Lower housing of a 16 A tap-off plug: a wiring box (y < 0) and a contact head (y > 0) on a trunking casing 41 mm wide. Middle x = 0, casing side z = 0; bead undersides z = -20.5.
- Cover, 55 x 127, meets it at z = 24. M3 captive screws at (±7.3, -15) and (±17.2, -110), heads at z = 16; seal 1.15 x 2.2.
- Floor plate, 41.1 wide, y -8 to 99.8, welds on at z = 3.5.
- Two catches, 21.4 wide at y = -42.5, turn on 3 mm pins at x = ±30.8, z = 7; 80 N each. Springs, 5 mm, at z = 14.5.
- Fuse carrier at z = 10, screws (±6.5, -44).
- Five links, wires 4 mm thick, run from head to box under the seal's rim, the middle one at x = 0.
- Keys, 4.3 x 4 over their barbs, pass the tip at (±10.4, 95), z = 22.5.
- Grommet bore 15.4 at z = 11.5; clamp screws (±10, -116.5), seat z = 17.
- Holds the head on foam pushing 11 N, and releases by hand.
- IP55, flame-retardant; 20,000 a year; two mould slides.

One flame-retardant polycarbonate moulding carries everything, so the catches' 80 N passes no joint between box and head. The box wall is 3.6 mm: the seal's 1.6 mm groove leaves 1 mm on either side. The head's wall is 2 mm, and its underside is open for the floor plate.

The head is held by two legs, 23 mm wide, hanging from its sides. Their barbs reach in to x = ±17.5, so they spread 3 mm to pass the casing. Over a length of 31 mm, and with 2.5 mm at the root's thicker edge, that strains the root by 1.5 × 2.5 × 3 / 31² = 1.2%, which polycarbonate bears. The barbs are 40° ramps, so a straight pull opens them.

The catch lugs' pin holes are blind at the cable end and open toward the head. One slide therefore draws both holes and legs; the second cores the cable entry. Each cover screw bears on a 2.3 mm web, with a 3.7 mm bore above it for an O-ring. Two ribs, 5 mm deep, straddle the casing against side pulls.

The part in build123d (millimetres):

```python
"""Base."""

from functools import cache
from math import radians, tan
from build123d import *

BOX_W, BOX_L, NOSE_R, BACK_R = 55, 127, 15, 5
SEAM = 24
TOP = 48
SLOPE = 17
FLOOR = 3
BASE_WALL = 3.6
BASE_DRAFT = 1.5
COVER_DRAFT = 2.5
DRAFT = 0.5
SHUT_OFF = 3
GROOVE = (1, 2.6)
GROOVE_H = 3
BACK_SCREW, NOSE_SCREW = (7.3, -15), (17.2, -110)  # the middle link passes between the back pair
COVER_SCREWS = [(side * x, y) for x, y in (BACK_SCREW, NOSE_SCREW) for side in (-1, 1)]  # they face the trunking, so the box opens only when dead
NECK_L = 8
WEB = 2.3
RING_BORE = 3.7
SEAT_Z = SEAM - NECK_L
LABEL = (24, 17)
PANEL = (26, 6)
RECESS = 0.5
ENTRY_Z, ENTRY_D = 11.5, 15.4
CLAMP_Y = -116.5
CLAMP_X = 10
CLAMP_Z = 17
SADDLE_Z = 7
HEAD_W, HEAD_L, HEAD_TOP, HEAD_WALL, HEAD_DRAFT = 41.6, 100, 33, 2, 1
HEAD_CREASE_Y, STEP_Y, TIP_TOP, TIP_R = 32, 72, 22.5, 6
HEAD_LABEL_Y, HEAD_PANEL_Y = 57.5, 87.5
LEG_Y, LEG_W, ROOT_Z, FOOT_Z = 60.5, 23, 12.5, -31.5
WELD_Z = 3.5
PLATE_Y = -8
BULKHEAD_Y = 88
LINTEL_Z = 18.5
BAR_Y = 95.5
KEY_X = 10
KEY_W = 3.5
KEY_T = 4
BARB = 0.8
KEY_Y, KEY_HOLE = BAR_Y - 0.5, (KEY_W + BARB + 0.3, KEY_T + 0.3)
CASING_H = 20
OVERTRAVEL = 0.5
HOOK_Z = -CASING_H - OVERTRAVEL
CREST, DETENT = (17.5, HOOK_Z - 0.6), 40
GUIDE, GUIDE_Y, GUIDE_H = (2.2, 80), -60, 5  # two ribs under the box straddle the casing, and keep a side pull off hooks and contacts
CATCH_Y = -42.5
LUG_T = 3.7
LUG_SPAN = 30
PIN_X = 30.8
PIN_Z = 7
PIN_D = 3
LUG_TOP = 18
PIN_HOLE, PIN_Y, LUGS_Y = PIN_D + 0.25, CATCH_Y - 13.8, [CATCH_Y + side * (LUG_SPAN - LUG_T) / 2 for side in (-1, 1)]  # the pin turns freely; the front hole is blind
SPRING_Z = 14.5
SPRING_D = 5
SEAT_X = 26.2
FUSE_PITCH = 13
FUSE_Y = -44
DECK_Z = 12
DECK_T = 2
DECK_W = 46.8
BARRIERS = (-FUSE_PITCH / 2, FUSE_PITCH / 2)
TERMINAL_Y = -78
OPENING = 3.5
NOSE_Y = TERMINAL_Y - 7
SMALL_PILOT = 1.85
SMALL_BOSS = 5.2
DOWN = (Align.CENTER, Align.CENTER, Align.MAX)


def lean(height, angle):
    return height * tan(radians(angle))


def level(z):
    return Plane.XY.offset(z)


def drafted(sketch, plane, depth, draft=DRAFT, mode=Mode.ADD):
    """Extrudes a sketch from a plane, either way, narrowing by the draft."""
    solids = [Solid.extrude_taper(f, (0, 0, abs(depth)), draft) if draft else Solid.extrude(f, (0, 0, abs(depth))) for f in sketch.faces()]
    add([plane * (s if depth > 0 else s.mirror(Plane.XY)) for s in solids], mode=mode)


def posts(places, size, z0, z1, draft=DRAFT, mode=Mode.ADD):
    """Bosses (size: a diameter) or ribs (size: width, length) that narrow from z0 to z1."""
    with BuildSketch() as section:
        with Locations(*places):
            Rectangle(*size) if isinstance(size, tuple) else Circle(size / 2)
    drafted(section.sketch, level(z0), z1 - z0, draft, mode)


def holes(places, size, z0, z1, draft=0):
    posts(places, size, z0, z1, draft, Mode.SUBTRACT)


def box_plan(inset):
    with BuildSketch() as plan:
        with Locations((0, -BOX_L / 2)):
            Rectangle(BOX_W - 2 * inset, BOX_L - 2 * inset)
        fillet(plan.vertices().group_by(Axis.Y)[0], NOSE_R - inset)
        fillet(plan.vertices().group_by(Axis.Y)[-1], BACK_R - inset)
    return plan.sketch


def head_plan(inset, start):
    with BuildSketch() as plan:
        with Locations((0, start)):
            Rectangle(HEAD_W - 2 * inset, HEAD_L - inset - start, align=(Align.CENTER, Align.MIN))
        fillet(plan.vertices().group_by(Axis.Y)[-1], TIP_R - inset)
    return plan.sketch


def rim(outer, inner, z0, z1, mode=Mode.ADD):
    """A band round the fuse box, between two insets."""
    with BuildSketch(level(z0)) as band:
        add(box_plan(outer))
        add(box_plan(inner), mode=Mode.SUBTRACT)
    extrude(band.sketch, amount=z1 - z0, mode=mode)


def round_roof(part, z0, radius):
    """Rounds the edges between the walls that rise from z0 and the roof."""
    roof = [e for f in part.faces() if f.bounding_box().min.Z > z0 + 1 for e in f.edges()]
    fillet([e for e in roof if roof.count(e) == 1], radius)


@cache
def tray(inset, floor, draft):
    with BuildPart() as p:
        drafted(box_plan(inset), level(SEAM), floor - SEAM, draft)
        fillet(p.edges().group_by(Axis.Z)[0], max(2.5 - inset, 0.8))
    return p.part


@cache
def head_body(inset):
    """The head's form, drawn on into the fuse box."""
    top, step, crease, start = HEAD_TOP - inset, STEP_Y - inset, HEAD_CREASE_Y + lean(inset, SLOPE / 2), -15
    with BuildPart() as p:
        drafted(head_plan(inset, start + 1), level(WELD_Z), HEAD_TOP, HEAD_DRAFT)
        with BuildSketch(Plane.YZ) as side:
            Polygon((start, 0), (HEAD_L + 5, 0), (HEAD_L + 5, TIP_TOP - inset), (step + 0.5, TIP_TOP - inset),
                    (step, top), (crease, top), (start, top - lean(crease - start, SLOPE)), align=None)
            for corner, radius in (((crease, top), 10 - inset), ((step, top), 3.5 - inset), ((step + 0.5, TIP_TOP - inset), 1 + inset)):
                fillet(side.vertices().sort_by_distance(corner)[0], radius)
        extrude(amount=HEAD_W, both=True, mode=Mode.INTERSECT)
        round_roof(p, WELD_Z, 3 - inset)
    return p.part


def across(*corners, mode=Mode.ADD):
    """A prism through the whole width of the plug, from its corners (y, z)."""
    with BuildSketch(Plane.YZ) as side:
        Polygon(*corners, align=None)
    extrude(side.sketch, amount=BOX_W, both=True, mode=mode)


@cache
def head_room(inset):
    """The head's hollow, and the throat that leads the links under the box's unbroken rim."""
    front = -BASE_WALL - 0.2
    with BuildPart() as p:
        add(head_body(inset))
        across((front - lean(LINTEL_Z, SHUT_OFF), 0), (HEAD_L, 0), (HEAD_L, TOP), (1.5, TOP), (0.5, LINTEL_Z), (front, LINTEL_Z), mode=Mode.INTERSECT)
    return p.part


def plate_seat(mode):
    """The floor plate's room under the box."""
    posts([(0, PLATE_Y / 2 + 1)], (HEAD_W + 0.3, 2.6 - PLATE_Y), 0, WELD_Z, 1, mode)


def leg_zone(mode):
    """All behind the legs' front ends, which lean back from the weld's level."""
    front, low, high = LEG_Y - LEG_W / 2, FOOT_Z - 4, ROOT_Z + 1
    across((front + lean(WELD_Z - low, 1), low), (2 * HEAD_L, low), (2 * HEAD_L, high), (front + lean(high - WELD_Z, 1), high), (front, WELD_Z), mode=mode)


def name_panel(y, z):
    with BuildSketch(level(z)) as panel:
        w, h = PANEL[0] / 2, PANEL[1] / 2
        Polygon((-w - 0.6, y - h), (w - 0.6, y - h), (w + 0.6, y + h), (-w + 0.6, y + h), align=None)
    extrude(panel.sketch, amount=-RECESS, mode=Mode.SUBTRACT)


def make_leg():
    """The right clip leg: a blade that stands off the wall from its root down, and turns back as a barb under the casing."""
    wall, toe, (x, z) = HEAD_W / 2, 27.5, CREST
    with BuildPart() as p:
        with BuildSketch(Plane.XZ.offset(LEG_W / 2 - LEG_Y)) as section:
            crotch, shoulder, flare = (21.6, ROOT_Z - 2.4), (24, ROOT_Z), (toe - 0.9, FOOT_Z + 3.8)
            Polygon((wall - 1.2, ROOT_Z), (wall - 1.2, crotch[1]), crotch, (24, FOOT_Z + 7), (22.4, FOOT_Z + 7), (x + 3, z + lean(3, DETENT)), CREST,
                    (x, z - 0.9), (toe - 3.5, FOOT_Z), (toe, FOOT_Z), (toe, FOOT_Z + 2), flare, shoulder, align=None)
            for corner, radius in ((crotch, 0.6), (shoulder, 2), (flare, 4), ((toe, FOOT_Z), 1)):
                fillet(section.vertices().sort_by_distance(corner)[0], radius)
        drafted(section.sketch_local, Plane.XZ.offset(LEG_W / 2 - LEG_Y), -LEG_W)
        leg_zone(Mode.INTERSECT)
    return p.part


def make_head():
    with BuildPart() as p:
        add(head_body(0))
        split(bisect_by=Plane.XZ.offset(BASE_WALL / 2), keep=Keep.BOTTOM)
        with BuildPart():  # pad on the box's back, drafted like the head
            across((-BASE_WALL / 2, WELD_Z), (lean(SEAM - WELD_Z, SHUT_OFF), WELD_Z), (0, SEAM), (-BASE_WALL / 2, SEAM))
            posts([(0, 0)], (BOX_W - 2 * BACK_R - 0.4, 10), SEAM, WELD_Z, SHUT_OFF, Mode.INTERSECT)
        leg = make_leg()
        add([leg, leg.mirror(Plane.YZ)])
        holes([(0, HEAD_LABEL_Y)], (LABEL[0] + 1, LABEL[1] + 1), HEAD_TOP, HEAD_TOP - RECESS)
        name_panel(HEAD_PANEL_Y, TIP_TOP)
        holes([(x * (KEY_X + BARB / 2), KEY_Y) for x in (-1, 1)], KEY_HOLE, TIP_TOP, TIP_TOP - HEAD_WALL - 1)
    return p.part


def make_guides():
    with BuildPart() as p:
        posts([((HEAD_W + GUIDE[0]) / 2, GUIDE_Y)], GUIDE, 0, -GUIDE_H)
        chamfer(p.edges().group_by(Axis.Z)[0].sort_by(Axis.X)[0], 1.2)  # lead-in
        mirror(about=Plane.YZ)
    return p.part


def lug_columns(z0, mode=Mode.ADD):
    """The drafted room of the four lugs, from the seam down to z0."""
    thick = LUG_T + 2 * lean(SEAM - PIN_Z, COVER_DRAFT)
    posts([(x * PIN_X, y) for x in (-1, 1) for y in LUGS_Y], (12, thick), SEAM, z0, COVER_DRAFT, mode)


def make_lugs():
    wall, reach = BOX_W / 2, 3.4
    with BuildPart() as p:
        with BuildSketch(Plane.XZ) as lug:
            Polygon((wall - 2, PIN_Z - reach), (PIN_X + reach, PIN_Z - reach), (PIN_X + reach, PIN_Z + 3), (wall + 0.4, LUG_TOP), (wall, SEAM), (wall - 2, SEAM), align=None)
            fillet(lug.vertices().group_by(Axis.X)[-1], 3)
            mirror(about=Plane.YZ)
        extrude(amount=BOX_L)
        lug_columns(0, Mode.INTERSECT)
        with Locations(*[Plane.XZ.offset(-PIN_Y) * Pos(x, PIN_Z) for x in (-PIN_X, PIN_X)]):
            Cylinder(PIN_HOLE / 2, LUG_SPAN, align=DOWN, mode=Mode.SUBTRACT)
    return p.part


with BuildPart() as p:
    add(tray(0, 0, BASE_DRAFT))
    seats = [(x * (SEAT_X + 2 - lean(SPRING_Z, DRAFT)), CATCH_Y) for x in (-1, 1)]  # for the springs
    holes(seats, (4, SPRING_D + 0.6), 0, SPRING_Z + SPRING_D / 2 + 0.2, DRAFT)
    add([make_lugs(), make_head()])
    add(make_guides())
    add(tray(BASE_WALL, FLOOR, DRAFT), mode=Mode.SUBTRACT)
    rim(*GROOVE, SEAM - GROOVE_H, SEAM, Mode.SUBTRACT)
    posts([(0, PLATE_Y + 1.4)], (BOX_W - 2 * BASE_WALL + 1, 8.6), FLOOR, WELD_Z + 2.3)  # sill over the floor plate's end
    add(head_room(HEAD_WALL), mode=Mode.SUBTRACT)
    plate_seat(Mode.SUBTRACT)
    with BuildPart():
        posts([(0, BULKHEAD_Y)], (HEAD_W, 1.9), TIP_TOP, WELD_Z)  # shuts off the tip
        posts([(x * (CREST[0] + 1.6), LEG_Y) for x in (-1, 1)], (4, LEG_W + 2), HEAD_TOP, WELD_Z)  # pads behind the legs, as far in as the barbs
        add(head_body(HEAD_WALL / 2), mode=Mode.INTERSECT)
    posts(COVER_SCREWS, 10.2, FLOOR, SEAT_Z + WEB)
    posts(COVER_SCREWS, 8.4, SEAT_Z + WEB, SEAM)
    holes(COVER_SCREWS, 7.2, 0, SEAT_Z, DRAFT)
    holes(COVER_SCREWS, 3.2, SEAT_Z, SEAM)
    holes(COVER_SCREWS, RING_BORE, SEAT_Z + WEB, SEAM)
    seat = DECK_Z - DECK_T
    posts([(0, FUSE_Y - 19), (0, FUSE_Y + 19)], (36, 1.8), FLOOR, seat)
    posts([(x, FUSE_Y) for x in BARRIERS], SMALL_BOSS, FLOOR, seat)
    holes([(x, FUSE_Y) for x in BARRIERS], SMALL_PILOT, seat, FLOOR, DRAFT)
    posts([(0, NOSE_Y - 3.6)], (DECK_W - 3, 1.8), FLOOR, DECK_Z - OPENING)  # keeps a core from going under its terminal
    clamp = [(-CLAMP_X, CLAMP_Y), (CLAMP_X, CLAMP_Y)]
    posts([(0, CLAMP_Y)], (2 * CLAMP_X, 2.2), FLOOR, SADDLE_Z)  # saddle for the cable
    posts(clamp, 6.5, FLOOR, CLAMP_Z)
    holes(clamp, 2.5, CLAMP_Z, FLOOR + 1, DRAFT)
    with Locations(Plane.XZ.offset(BOX_L - BASE_WALL / 2) * Pos(0, ENTRY_Z)):
        Cylinder(ENTRY_D / 2, 2 * BASE_WALL, mode=Mode.SUBTRACT)

result = p.part
```
